- Slides 28 mm forward in a gripper head to shut two claws on a cart's bar.
- Datum: the claws' 4 mm cross pin at rest, at mid-height. Distances run backward from it, x sideways.
- An M6 steel screw at x −4.4 drives it, threaded from 54.2 to 17.7 mm.
- An aluminium floor and a steel lid, 24.7 mm apart and 3 mm thick, have tracks right through them, 4.18 mm wide at x −4.4, from 52.3 to 0.1 mm with their round ends.
- The 24 mm long pin works in both claws, whose inner faces lie 4.3 mm above and below mid-height.
- Thrust 250 N, 350 at stall. The claws also twist the pin by 2.8 N m.
- A proximity switch for all metals (range 1.5 mm, face at x −10.1, middle at 26.2 mm) must see metal at 11 to 27 mm of travel, but not at rest or at 28. It is bonded where it opens at 27.8.
- A motor fills x above 1.0, back from 6.2 mm.
- 200 a year.

Nut, slide and pin carrier are one milled piece of phosphor bronze, which runs well on the steel screw and in the lid's track. The floor's track is bare aluminium, which can gall against bronze, so both tracks need grease. The body is 9.6 mm wide, which fits between motor and switch and leaves 0.9 mm to the switch's face.

Fins 4 mm thick and 20 mm long run in floor and lid. They take the twist: 2.8 N m over 27.5 mm is about 100 N each, or 2 MPa on the flanks. The pin's load lies 4.4 mm beside the screw, and at stall it turns the slide sideways with another 1.5 N m. That adds up to 4 MPa at the fins' ends: 6 MPa in all, still low for greased bronze.

The threaded part is 17.8 mm long, and the switch sets that length: it covers the switch's middle from 10 to 27.8 mm of travel. In front of it is a window 14 mm high. At rest the switch looks into this window, and the screw's end has room there. At full travel 8 mm of thread is still engaged.

An 8.2 mm thick nose reaches between the claws to the pin's centre line, 4.4 mm beside the screw. Its hole is 3.98 mm, so the pin is a press fit.

The part in FreeCAD (millimetres):

```python
"""Crosshead. Nut and slide in one. The claws twist the cross pin with up to 2.8 N m, which the fins take as 100 N each.

The origin lies 87.2 behind the cross pin at rest, at mid-height, and forward is -y.
"""

import math
import FreeCAD as App
import Part
from FreeCAD import Vector

T3 = 3.04
HEAD_H = 30.8
CLAW_X = 22.5
CLAW_Y = -106
CLAW_OPEN = 30
CLAW_CRANK = 5
PIN_OPEN = CLAW_Y + CLAW_CRANK / math.cos(math.radians(CLAW_OPEN)) + CLAW_X * math.tan(math.radians(CLAW_OPEN))
HEAD_ROOM = HEAD_H / 2 - T3
FIN_W = 4
FIN_Y = (-37, -57)
CLAW_MOTOR_AT = (9, -4)
CLAW_MODULE = 0.5
CLAW_TEETH = (18, 38)
SCREW_X = CLAW_MOTOR_AT[0] - math.sqrt((CLAW_MODULE * sum(CLAW_TEETH) / 2) ** 2 - CLAW_MOTOR_AT[1] ** 2)
CROSSHEAD_W, CROSSHEAD_Y, CROSSHEAD_WINDOW, NOSE_W, NOSE_T = 9.6, (-33.2, -74.5), (-51, -70.5, 14), 9, 8.2
CROSSHEAD_H = 2 * HEAD_ROOM - 0.3


def outline(points, radius, thickness):
    """A polygon as a plate centred on z = 0, with one radius for each corner."""
    corners = [Vector(x, y, -thickness / 2) for x, y in points]
    plate = Part.Face(Part.makePolygon(corners + corners[:1])).extrude(Vector(0, 0, thickness))
    for (x, y), r in zip(points, radius):
        if r:
            edge = min(plate.Edges, key=lambda e: e.CenterOfMass.distanceToPoint(Vector(x, y, 0)))
            plate = plate.makeFillet(r, [edge])
    return plate


def block(width, start, stop, tall):
    """A box centred on the screw in x and z, from start forward to stop."""
    return Part.makeBox(width, start - stop, tall, Vector(SCREW_X - width / 2, stop, -tall / 2))


(back, front), (nut, end, height), tip = CROSSHEAD_Y, CROSSHEAD_WINDOW, PIN_OPEN - NOSE_W / 2

body = block(CROSSHEAD_W, back, front, CROSSHEAD_H)
fins = block(FIN_W, *FIN_Y, HEAD_H - 0.6)
left, right, neck = SCREW_X - CROSSHEAD_W / 2, SCREW_X + CROSSHEAD_W / 2, PIN_OPEN + NOSE_W / 2
nose = outline([(left, front), (left, neck), (-NOSE_W / 2, tip), (NOSE_W / 2, tip), (NOSE_W / 2, neck - 2.5), (right, neck + 1), (right, front)], [0, 0, 1, 1, 1, 3.5, 0], NOSE_T)
slide = body.fuse(fins).fuse(nose).removeSplitter()

window = block(2 * CROSSHEAD_W, nut, end, height)
window = window.makeFillet(3.5, [e for e in window.Edges if e.BoundBox.XLength > 1])
slide = slide.cut(window)
slide = slide.cut(Part.makeCylinder(3, back - nut, Vector(SCREW_X, back, 0), Vector(0, -1, 0)))
slide = slide.cut(Part.makeCylinder(3.98 / 2, HEAD_H, Vector(0, PIN_OPEN, -HEAD_H / 2)))

result = slide.removeSplitter()
Part.show(result)
```
